Output shaft of a toy gearbox. Positions are along its axis from the box's middle plane, plus to the left.

- Bearings: plain bores of 2.42 mm, from 9.7 to 13 mm on both sides.
- A free gear with a 2.42 mm bore runs on the shaft from 0.3 to 4.7 mm, at about 400 rpm.
- A driven wheel with a socket for a 2.0 mm hexagon is pressed on from the left. Its inner face must stop at 5.7 mm.
- A disc goes on each end. Its blind socket, for the same hexagon, is 4.8 mm deep, and its mouth must stay 13.6 mm from the middle.
- From 3.0 to 4.5 mm another wheel passes 1.9 mm from the axis.
- Torque: 15 mN m at 16 rpm, and up to 85 mN m when a child pushes on the pump that the discs drive. The pump's two rods then load each disc with 11 N across the axis, 22.3 mm from the middle.
- Quantity: 200,000 a year.

The shaft has to drive three sockets and also be a round journal for a fast gear, so it changes section along its length. From -13.3 to 4.9 mm it is round, 2.3 mm. A collar of 3.4 mm runs from 4.9 to 5.7 mm: it stops the driven wheel and keeps the free gear in its place.

Left of the collar everything is hexagonal, 2.0 mm across flats, because the wheel has to pass over it. The hexagon's corners lie on the same 2.3 mm circle, so it can turn in the left bearing. The right end is hexagonal only for its disc.

The length is 36.8 mm. Both ends bottom in their sockets, which sets the discs at 13.6 mm without a gauge.

Torsion stays low: 85 / (0.188 x 2³) = 57 MPa in the hexagon. Bending is higher, as the pump's rod acts 22.3 - 13 = 9.3 mm outside the bearing: 11 x 9.3 / (0.104 x 2³) = 123 MPa. Together they make at most √(123² + 3 x 57²) = 158 MPa, and C10C yields at about 180 MPa even before heading hardens it. Soft C10C steel therefore does, and it heads well. The collar is upset from 2.3 mm wire instead of turned from thicker bar, and tumbling takes off the burrs.

The part in build123d (millimetres):

```python
"""Hex shaft. Hexagonal where it drives, and round where the fast free gear runs on it."""

import math
from build123d import *

DRAFT = 1
LEAD_IN = 0.3
PLAY = 0.2
COLLAR = 0.4
GAP = COLLAR + PLAY
BOX_OUT = 13
HEX = 2
SHAFT_D = 2.3
SHAFT_COLLAR_D, SHAFT_COLLAR_L, DISC_SOCKET = 3.4, 0.8, 4.8  # the stops of output gear and discs
LAST_OUT = 5.7
DISC_IN = BOX_OUT + GAP


def polar(a, r, angle):
    return a[0] + r * math.cos(math.radians(angle)), a[1] + r * math.sin(math.radians(angle))


def flipped(corners):
    """The mirror image across the x axis, still anticlockwise."""
    return [(x, -y, *r) for x, y, *r in reversed(corners)]


def lean(height, draft=DRAFT):
    return abs(height) * math.tan(math.radians(draft))


ORIGIN = (0, 0)
HEX_END = DISC_IN + DISC_SOCKET
HEX_START = DISC_IN - LEAD_IN


def polygon(corners, z=0):
    return Face(Wire.make_polygon([(x, y, z) for x, y in corners]))


def hexagon(flats, z):
    return polygon([polar(ORIGIN, flats / math.sqrt(3), 60 * k) for k in range(6)], z)


def spun(profile, at=ORIGIN):
    """A half section (r, z) revolved about an upright axis at a spot, or about a plane's normal."""
    plane = at if isinstance(at, Plane) else Plane((at[0], at[1], 0))
    return plane * Solid.revolve(Plane.XZ * polygon(profile), 360, Axis.Z)


def cone(r, z0, z1, draft=DRAFT):
    return [(0, z0), (r, z0), (r - lean(z1 - z0, draft), z1), (0, z1)]


def bosses(spots, r, z0, z1, mode=Mode.ADD, draft=DRAFT):
    add([spun(cone(r, z0, z1, draft), at) for at in spots], mode=mode)


def shaft_profile():
    """The output shaft's half section: chamfered ends, and the collar that the output gear is pressed against."""
    r, collar, under = SHAFT_D / 2, SHAFT_COLLAR_D / 2, LAST_OUT - SHAFT_COLLAR_L
    end = [(r, HEX_END - LEAD_IN), (r - LEAD_IN, HEX_END), (0, HEX_END)]
    return [*flipped(end), (r, under), (collar, under), (collar, LAST_OUT), (r, LAST_OUT), *end]


with BuildPart() as blank:
    extrude(hexagon(HEX, -HEX_END), 2 * HEX_END)
    bosses([ORIGIN], SHAFT_COLLAR_D, -HEX_START, LAST_OUT, draft=0)
with BuildPart() as shaft:
    add(spun(shaft_profile()))
    add(blank.part, mode=Mode.INTERSECT)

result = shaft.part
```
